We need the straight member of a desktop robot's forearm, 200 a year. Its lower end stands on the floor of a metal pocket, 40.3 x 20.3 mm and 30 mm deep, which is the datum; M3 screws enter through the pocket's two narrow sides at 10 and 24 mm. At the far end a servo's case begins at 147.5 mm, held by two flat plates 40 mm apart, each fixed by M3 screws on its centreline at 128.5 and 142.9 mm. Three cables, each 3 mm thick, must run along the member without being snagged. It carries 3.7 N m of bending at the pocket in normal work, up to 8 N m if the elbow stalls, and up to 4.9 N m of twist.

Everything fixed to this member meets it on two faces 40 mm apart, and cables have to lie inside its outline. Standard 20 x 40 mm slotted extrusion in 6063 does both, so the only work is a saw cut.

Its six slots are 6.2 mm wide at the mouth. Those in the narrow sides take M3 nuts anywhere along the length, so no hole is drilled or tapped and the screw positions need no machining. The slots are 6.1 mm deep and wider inside than at the mouth, so one takes two of the 3 mm cables side by side and another takes the third. A 3 mm cable can slip out again through the 6.2 mm mouth, so a rubber cover strip for slot 6, 20 mm long, is pressed into each of these two slots to shut the cables in.

A plain tube would be lighter for the same bending, but would need eight threads in thin walls and outside clips for the cables.

The length is 147 mm. That fills the pocket to its floor and stops 0.5 mm short of the servo, so a saw's tolerance can't push on the case.

The model, in CadQuery:

```python
"""Forearm profile."""

import cadquery as cq

BEAM_W, BEAM_H, BEAM_R, SLOT_PITCH, BEAM_CORE_D = 40, 20, 1.5, 20, 4.2
SLOT_HALF = [(3.1, 0), (3.1, 1.8), (5.5, 1.8), (5.5, 3.4), (2.8, 6.1)]  # across, deep
BEAM_VOID = [(6.1, 2.8), (2.7, 6.2), (2.7, 8.2)]
FORE_BEAM_L = 147


def both_halves(half):
    """An outline that is symmetric about its second axis."""
    return [*half, *[(-p[0], *p[1:]) for p in reversed(half) if p[0]]]


BEAM_VOID_CORNERS = both_halves([(x, -y) for x, y in BEAM_VOID[::-1]] + BEAM_VOID)
length = FORE_BEAM_L

# six slots and four rounded corners
beam = (
    cq.Workplane("XY")
    .box(BEAM_W, BEAM_H, length, centered=(True, True, False))
    .edges("|Z")
    .fillet(BEAM_R)
)
slot = cq.Workplane("XY").polyline(both_halves(SLOT_HALF)).close().extrude(length)
for x, y, turn in [
    (-SLOT_PITCH / 2, -BEAM_H / 2, 0),
    (SLOT_PITCH / 2, -BEAM_H / 2, 0),
    (BEAM_W / 2, 0, 90),
    (SLOT_PITCH / 2, BEAM_H / 2, 180),
    (-SLOT_PITCH / 2, BEAM_H / 2, 180),
    (-BEAM_W / 2, 0, 270),
]:
    beam = beam.cut(slot.rotate((0, 0, 0), (0, 0, 1), turn).translate((x, y, 0)))

void = cq.Workplane("XY").polyline(BEAM_VOID_CORNERS).close().extrude(length)
cores = (
    cq.Workplane("XY")
    .rarray(SLOT_PITCH, 1, 2, 1)
    .circle(BEAM_CORE_D / 2)
    .extrude(length)
)

result = beam.cut(void).cut(cores)
```
